A robot's turret has a deep notch in its front, where a lidar stands on the notch's floor. Design the notch's back and ceiling, which also keep water out of the turret (IP54). Positions are ahead of the robot's middle and above the floor.

- The lidar is 65 mm square and 60 mm high. Its middle is 104 mm ahead, on a floor at 450 mm.
- The turret's side walls are 2 mm thick. Between 484 and 512 mm height they end 62 to 66 mm ahead; above and below they run further forward. At 58 mm ahead they stand 135 mm from the middle at 450 mm height and 118 mm at 527 mm.
- The turret's upper front edge lies at 527 mm. It is 97 mm wide at 158 mm ahead, and widens to 226 mm at 116 mm ahead.
- A machine plate inside the turret reaches 51 mm ahead.
- The lidar's 5 mm cable, with a plug 15 mm across, enters 102 mm left, 468 mm up.
- Mechanics push a straight hex key through, 41 mm left and 500 mm up, slanting 25 degrees sideways.
- One per robot, 100 a year.

Back and ceiling meet in a long corner, where a seam would be one more place to leak, so I make them from one sheet with a single right-angle bend there. The material is 2 mm 5052, laser-cut, bent and welded into the turret like the walls round it.

The back stands 58 mm ahead. That leaves 5 mm between its inner face and the machine plate, and 13.5 mm behind the lidar. The ceiling at 527 mm clears the lidar's dome by 17 mm.

The side edges run between the turret's two walls. They stand back 2.6 mm from the walls' outsides, which leaves 0.6 mm inside the 2 mm sheet for the weld. At the ceiling's upper face only 0.1 mm of that is left, because the walls lean in.

Two holes pierce the back. One of 20 mm takes a split grommet, so the cable can go in with its plug on. The other, 12 mm, lets the slanting key through and is shut by a blind rubber plug, because it is used only when the gears are adjusted.

The model, in FreeCAD:

```python
"""Lidar bay."""

from math import radians, tan
import FreeCAD as App
import Part
from FreeCAD import Vector

PAN_Y = -30
SHEET = 2
SEAM = 0.1  # root gap on each side of a weld
X, Y, Z = Vector(1, 0, 0), Vector(0, 1, 0), Vector(0, 0, 1)


def other(p):
    """The same point on the left side."""
    return Vector(-p.x, p.y, p.z)


def across(*half):
    """A symmetric facet from the corners of its right half."""
    return [*half, *map(other, reversed(half))]


def flat_of(a, b, c):
    """A plane as a point and a normal. Corners run anticlockwise, seen from outside."""
    return a, (b - a).cross(c - a).normalize()


def meet(a, b, c):
    """The point that three planes share."""
    (o, p), (k, q), (m, r) = a, b, c
    return (q.cross(r) * p.dot(o) + r.cross(p) * q.dot(k) + p.cross(q) * r.dot(m)) * (1 / p.dot(q.cross(r)))


def at_y(y):
    return Vector(0, y, 0), Y


def at_z(z):
    return Vector(0, 0, z), Z


def inset(facet, n, backs):
    """The corners of a facet with normal n, once each edge stands back by its own distance."""
    lines = [(a + n.cross((b - a).normalize()) * back, b - a)
             for a, b, back in zip(facet, [*facet[1:], facet[0]], backs)]
    return [p + u * ((q - p).cross(v).dot(n) / u.cross(v).dot(n))
            for (p, u), (q, v) in zip([lines[-1], *lines], lines)]


def sheet(corners, way):
    return Part.Face(Part.makePolygon([*corners, corners[0]])).extrude(way * SHEET)


DECK_Z = 377
TURRET_FOOT, TURRET_Z, BAY_FLOOR, BAY_ROOF, BAY_Y = DECK_Z + 3, 545, 450, 527, 58
turret_plan = [Vector(x, y, TURRET_FOOT) for x, y in ((162, -82), (144, 128), (62, 181), (-62, 181))]
flank, bow, front = [flat_of(a, b, b + Z * (TURRET_Z - TURRET_FOOT) + Z.cross(b - a).normalize() * lean)
                     for a, b, lean in zip(turret_plan, turret_plan[1:], (36, 30, 26))]


def on_flank(y, z):
    return meet(flank, at_y(y), at_z(z))


bay_wall = across(on_flank(BAY_Y, BAY_ROOF), on_flank(BAY_Y, BAY_FLOOR))
bay_roof = across(meet(bow, front, at_z(BAY_ROOF)), meet(flank, bow, at_z(BAY_ROOF)), on_flank(BAY_Y, BAY_ROOF))

GROMMET_HOLE = 20
SMALL_GROMMET = 12
LIDAR_WAY = (-102, 468)
CASE_BACK = -22
JACK_Z = 15
JACK_SLANT = 25
POST_L = 80
FRAME_T = 6
POST_SHIM = (5.3, 12, 2)  # bore, outside diameter and nominal thickness of the shims under the posts that carry the machine plate; each is picked, 0 to 4 thick, to suit the welded turret's height
FRAME_Z = DECK_Z - SHEET + POST_SHIM[2] + POST_L
PAN_UNIT_Z = FRAME_Z + FRAME_T - CASE_BACK
PAN_KEY_WAY = ((PAN_Y - BAY_Y + SHEET / 2) * tan(radians(JACK_SLANT)), PAN_UNIT_Z + JACK_Z)


def weld_back(wall):
    """How far the roof stands back from its edge with a turret wall."""
    return SHEET * tan((-Z).getAngle(wall[1]) / 2) + SEAM


def pierce(d, way, wall=SHEET):
    """A hole through the bay wall, at an x and z."""
    x, z = way
    return Part.makeCylinder(d / 2, wall + 2, Vector(x, BAY_Y + 1, z), -Y)


# the free edges, between two walls, stand back too
free = 1.3 * SHEET
roof = inset(bay_roof, -Z, [weld_back(bow), free, SHEET, free, weld_back(bow), weld_back(front)])
wall = inset(bay_wall, Y, [free, SEAM, free, SHEET])

# the bend, at an inside radius of SHEET, is as wide as the roof's back edge
a, b = roof[2], roof[3]
section = Part.Face(Part.makePolygon([a, a + Z * SHEET, b + Z * SHEET, b, a]))
bend = section.revolve(Vector(0, BAY_Y + SHEET, BAY_ROOF - SHEET), X, 90)

part = sheet(roof, Z).multiFuse([bend, sheet(wall, -Y)]).removeSplitter()
part = part.cut(pierce(GROMMET_HOLE, LIDAR_WAY))
part = part.cut(pierce(SMALL_GROMMET, PAN_KEY_WAY))

result = part
Part.show(result)
```
